Each leg of a six-legged toy hangs on a part like this, which swings 10 degrees each way in the frame. Heights are above the floor; x points outward from the post's axis.

- Frame bush: bore 6.2 mm from 50.3 to 55.2 mm, with a lead-in 7.1 mm across and 0.4 mm deep at its lower end, then 5.2 mm from 55.7 mm to its top face at 57.1 mm. The post must not drop out.
- Drive: a ring with a 3.25 mm slot, from 50.2 to 52.4 mm high, acts at x = -14. Another plate moves above 52.6 mm.
- Upper link: 4 mm wide, 5.3 mm high, 2.15 mm eye, hinged at x = 2.2, height 45.8 mm.
- Lower link: a bar 4 x 5 mm, centred at 30.7 mm, slides 4.8 mm along x. A cam pushes its pin, between about x = -11 and -6, at up to 30 degrees to the bar. The cam's disc turns between 33.4 and 37.1 mm, inward of x = -2.9.
- Load: 20 N sideways at the foot, at floor level.
- Greased, open to dust; 1,200,000 a year.

Sideways load at the foot decides the stem. The bush allows 6 mm, and 20 N x 50 mm / 21.2 mm³ gives 47 MPa at its root. Acetal yields at about 64 MPa, and it also slides well in the bush and on the links. A 0.5 mm radius eases the root.

The stem steps to 5 mm near the top and ends 0.1 mm above the bush. A flanged screw can therefore be tightened on the post without clamping the bush.

The guide for the lower link is 17.5 mm long, so that the slanting thrust on the pin always falls within it. It reaches in under the cam, so its inner part is open at the top and ends 0.3 mm below the cam. Its window leaves 0.12 mm round the bar.

A fork takes the upper link on a pressed 2 mm steel pin. A thin tail carries the 2.98 mm drive pin. The post is moulded lying down, with one side core for fork and guide and one for the screw's hole.

The part in FreeCAD (millimetres):

```python
"""Swivel post."""

import math
import FreeCAD as App
import Part
from FreeCAD import Vector

DRAFT = 1.0
SCREW_PILOT = 1.8
PIN_PRESS = 1.98
POST_PLAY = 0.1
BUSH_Z = 50.3
BUSH_TOP = 57.1
POST_D, POST_END_D, POST_STEP = 6.0, 5.0, 55.0
TAIL = 14.0
DRIVE_PIN_D = 3.0
SWAY_Z = 50.2
SWAY_TOP = 52.4
LINK_H, LINK_W = 5.0, 4.0
GUIDE = (-13.0, 4.5)
GUIDE_ROOF = -1.6
LOWER_Z = 30.7
HINGE_X = 2.2
HINGE_Z = 45.8
CAM_Z = LOWER_Z + LINK_H / 2 + 0.2

Y = Vector(0, 1, 0)
Z = Vector(0, 0, 1)
LEG_SIDE = App.Placement(Vector(0, 0, 0), App.Rotation(Vector(1, 0, 0), 90))  # sketches of (x, z)


def rod(d, at, way, length):
    """A round boss or hole, d across."""
    return Part.makeCylinder(d / 2, length, at, way)


def brick(x0, x1, y0, y1, z0, z1):
    return Part.makeBox(x1 - x0, y1 - y0, z1 - z0, Vector(x0, y0, z0))


def outline(corners, grow=0.0, level=0.0):
    """A flat wire through counterclockwise corners (u, v) or (u, v, radius), moved outward by grow."""
    points = [Vector(c[0], c[1], level) for c in corners]
    turns = []
    for before, at, after, corner in zip(points[-1:] + points, points, points[1:] + points[:1], corners):
        a, b = (at - before).normalize(), (after - at).normalize()
        at = at + (a + b).cross(Z) * (grow / (1 + a.dot(b)))
        radius = corner[2] + math.copysign(1, a.cross(b).z) * grow if len(corner) > 2 else 0
        if radius > 0:
            half = a.getAngle(b) / 2
            middle = at + (b - a).normalize() * (radius * (1 / math.cos(half) - 1))
            turns.append([at - a * (radius * math.tan(half)), middle, at + b * (radius * math.tan(half))])
        else:
            turns.append([at])
    edges = []
    for turn, following in zip(turns, turns[1:] + turns[:1]):
        if len(turn) == 3:
            edges.append(Part.Arc(*turn).toShape())
        edges.append(Part.LineSegment(turn[-1], following[0]).toShape())
    return Part.Wire(edges)


def prism(corners, half, draft):
    """The outline drawn half out of LEG_SIDE each way, narrowing by draft."""
    grow = -half * math.tan(math.radians(draft))
    wires = [outline(corners, grow, -half), outline(corners), outline(corners, grow, half)]
    return Part.makeLoft(wires, True, True).transformed(LEG_SIDE.toMatrix())


def oblong(u0, u1, v0, v1):
    return [(u0, v0), (u1, v0), (u1, v1), (u0, v1)]


def turned(corners):
    """The outline (r, z) revolved about the z axis."""
    face = Part.Face(outline(corners)).transformed(LEG_SIDE.toMatrix())
    return face.revolve(Vector(0, 0, 0), Z, 360)


def stud(d, at, length, lead_in=0.4):
    """A round upright pin with a chamfered end."""
    half = [(0, 0), (d / 2, 0), (d / 2, length - lead_in), (d / 2 - lead_in, length), (0, length)]
    return turned(half).translated(at)


def post_windows(out=8.0):
    """The fork for the upper link, and the guide for the lower one."""
    wide, high = LINK_W / 2 + 0.12, LINK_H / 2 + 0.12
    return [
        brick(HINGE_X - 2.9, out, -wide, wide, HINGE_Z - 3.5, HINGE_Z + 3),
        brick(GUIDE[0], out, -wide, wide, LOWER_Z - high, LOWER_Z + high),
    ]


def post_pilot():
    return rod(SCREW_PILOT, Vector(0, 0, BUSH_TOP + POST_PLAY), -Z, 6.6)


shoulder, end, foot = BUSH_Z - POST_PLAY, BUSH_TOP + POST_PLAY, LOWER_Z - 4
head = [(GUIDE_ROOF, 41), (HINGE_X + 2.6, 41, 2.5), (HINGE_X + 2.6, shoulder, 1), (GUIDE_ROOF, shoulder)]
neck = [(-3.2, 46.4), (-1, 44.2), (-1, shoulder - 0.5), (-3.2, shoulder - 0.5)]
# The inner corner is all but sharp at mid-plane and opens into a cone with the draft
guide = [
    (GUIDE[0], foot, 1),
    (GUIDE[1], foot, 1),
    (GUIDE[1], LOWER_Z + 4, 1),
    (GUIDE_ROOF, LOWER_Z + 4),
    (GUIDE_ROOF, CAM_Z - 0.3, 0.001),
    (GUIDE[0], CAM_Z - 0.3, 1),
]
tail = [(-TAIL - 1.5, SWAY_Z - 0.4), (-TAIL - 1.5, 47.2, 0.8), (-1, 44.7), (-1, SWAY_Z - 0.4)]
web = oblong(GUIDE_ROOF + 0.1, 2.6, LOWER_Z + 3, 42)
body = [prism(corners, half, DRAFT) for corners, half in ((head, 3.5), (neck, 3.3), (guide, 3.5), (web, 3.3), (tail, 1.6))]
post = body[0].multiFuse(body[1:]).removeSplitter()
post = post.fuse(stud(DRIVE_PIN_D - 0.02, Vector(-TAIL, 0, SWAY_Z - 1), SWAY_TOP - SWAY_Z + 1)).removeSplitter()

# The stem is thickest at its rounded root
root, top = POST_D / 2, POST_END_D / 2
stem = turned([
    (0, shoulder - 1.3),
    (3.9, shoulder - 1.3),
    (3.9, shoulder),
    (root, shoulder, 0.5),
    (root, POST_STEP),
    (top, POST_STEP + 0.5),
    (top, end - 0.3),
    (top - 0.3, end),
    (0, end),
])
post = post.fuse(stem).removeSplitter()

for hole in [*post_windows(), post_pilot(), rod(PIN_PRESS, Vector(HINGE_X, -4, HINGE_Z), Y, 8)]:
    post = post.cut(hole)

result = post.removeSplitter()
Part.show(result)
```
